Nose, floor and tail of a 30 kg tracked robot's hull, between two flat side walls. Datum: on the ground midway between the axles; x sideways, y to the tail, z up.

- Welded to the side walls, whose inner faces are 236 mm apart.
- Underside at least 45 mm above ground; it may strike step edges with the robot's weight.
- The lid's gasket lies on z = 174. M4 lid screws at x = ±37.2 and ±111.5, in rows at y = -248 and 263. The top stays open between the rows.
- Four M4 fixings for a tray on the floor, at (-66, -94), (66, -94), (66, -36) and (-56, 38).
- Two bearing blocks inside end at y = 312 and slide 10 mm back. M6 bolts through the tail draw them, at x = ±108, z = 80.5 and 108.5, with 800 N per block.
- A 19 mm button and a 16 mm socket at the tail, within a user's reach.
- Outdoors, rain. 30 a year.

The section is constant across the width, so one laser-cut strip of 3 mm 5052 makes nose, floor and tail. It has eight bends of 4 mm inside radius and no seam across the underside. Its only long welds run along the side walls.

The floor lies at z = 51. Its front and rear corners are cut at 45°, so that they ride up a step edge. The tail's upright face has its inside at y = 323, which leaves 1 mm behind the blocks at full travel. The jacking bolts bear squarely on it.

Above that face the tail slopes at 47° and carries the button and the socket, facing up and back. Short lips turned in at z = 174 take four press-in nuts each and carry the gasket's ends. These lips are bent first, while the strip is still open. Holes close to a bend, such as the M6 ones, are drilled after bending so that they stay round.

CAD program (CadQuery, mm):

```python
"""Hull pan. Nose, floor and tail, bent from one strip."""

from math import cos, radians, sin, tan
import cadquery as cq

CLEARANCE = {3: 3.4, 4: 4.5, 5: 5.5, 6: 6.6, 8: 9}  # ISO 273
CLINCH_HOLE = {3: 4.2, 4: 5.4}
STANDOFF_HOLE = {3: 4.2, 4: 7.1}

WHEEL_R, BELT_T, CLEAT_H = 85, 3.5, 6
AXLE_Z = WHEEL_R + BELT_T + CLEAT_H
HULL_X, WALL_T, PAN_T, PAN_BEND_R = 123, 5, 3, 4  # sheet thicknesses
INNER_X = HULL_X - WALL_T
FLOOR_Z, DECK_Z = 51, 174
NOSE_Y, NOSE_SLOPE, NOSE_CHIN = -311, 48, 25
TAIL_Y, TAIL_RUN, TAIL_ANGLE, TAIL_CHIN = 326, 50, 47, 19
TAIL_Z = DECK_Z - TAIL_RUN * tan(radians(TAIL_ANGLE))
HULL_LINE = [(NOSE_Y + NOSE_SLOPE, DECK_Z), (NOSE_Y, DECK_Z - NOSE_SLOPE), (NOSE_Y, FLOOR_Z + NOSE_CHIN), (NOSE_Y + NOSE_CHIN, FLOOR_Z),
             (TAIL_Y - TAIL_CHIN, FLOOR_Z), (TAIL_Y, FLOOR_Z + TAIL_CHIN), (TAIL_Y, TAIL_Z), (TAIL_Y - TAIL_RUN, DECK_Z)]
HATCH_Y0 = -240
HATCH_Y1 = 255
BUTTON_X, BUTTON_D, CHARGE_X, CHARGE_D = 10, 19, 52, 16
LID_Y = 7.5
LID_SCREW_W, LID_SCREW_L = 223, 511
LID_SCREWS = [(LID_SCREW_W * (i / 3 - 0.5), LID_Y + LID_SCREW_L * (j / 5 - 0.5)) for j in range(6) for i in range(4) if i in (0, 3) or j in (0, 5)]
BLOCK_T = 20
BLOCK_X = INNER_X - BLOCK_T
JACK_Z = 14
TRAY_SCREWS = [(-66, -94), (66, -94), (66, -36), (-56, 38)]

# The middle of the tail's slope, z outward
tail_place = cq.Plane(
    origin=(0, TAIL_Y - TAIL_RUN / 2, (DECK_Z + TAIL_Z) / 2),
    xDir=(1, 0, 0),
    normal=(0, sin(radians(TAIL_ANGLE)), cos(radians(TAIL_ANGLE))),
)

# Bent sheet, open at both sides and at the hatch
pan = (
    cq.Workplane("YZ")
    .polyline(HULL_LINE)
    .close()
    .extrude(INNER_X, both=True)
    .edges("|X")
    .fillet(PAN_BEND_R + PAN_T)
    .faces("<X or >X")
    .shell(-PAN_T)
)
hatch = cq.Workplane("XY", origin=(0, (HATCH_Y0 + HATCH_Y1) / 2, DECK_Z)).box(2 * HULL_X, HATCH_Y1 - HATCH_Y0, 4 * PAN_T)
pan = pan.cut(hatch)

lid_holes = (
    cq.Workplane("XY", origin=(0, 0, DECK_Z))
    .pushPoints([(x, y) for x, y in LID_SCREWS if not HATCH_Y0 < y < HATCH_Y1])
    .circle(CLINCH_HOLE[4] / 2)
    .extrude(-PAN_T)
)
tray_holes = (
    cq.Workplane("XY", origin=(0, 0, FLOOR_Z))
    .pushPoints(TRAY_SCREWS)
    .circle(STANDOFF_HOLE[4] / 2)
    .extrude(PAN_T)
)
jack_holes = (
    cq.Workplane("XZ", origin=(0, TAIL_Y, AXLE_Z))
    .rarray(2 * BLOCK_X + BLOCK_T, 2 * JACK_Z, 2, 2)
    .circle(CLEARANCE[6] / 2)
    .extrude(PAN_T)
)
pan = pan.cut(lid_holes).cut(tray_holes).cut(jack_holes)

for x, diameter in ((BUTTON_X, BUTTON_D), (CHARGE_X, CHARGE_D)):
    pan = pan.cut(cq.Workplane(tail_place).center(x, 0).circle(diameter / 2 + 0.15).extrude(-(PAN_T + 1)))

result = pan
```
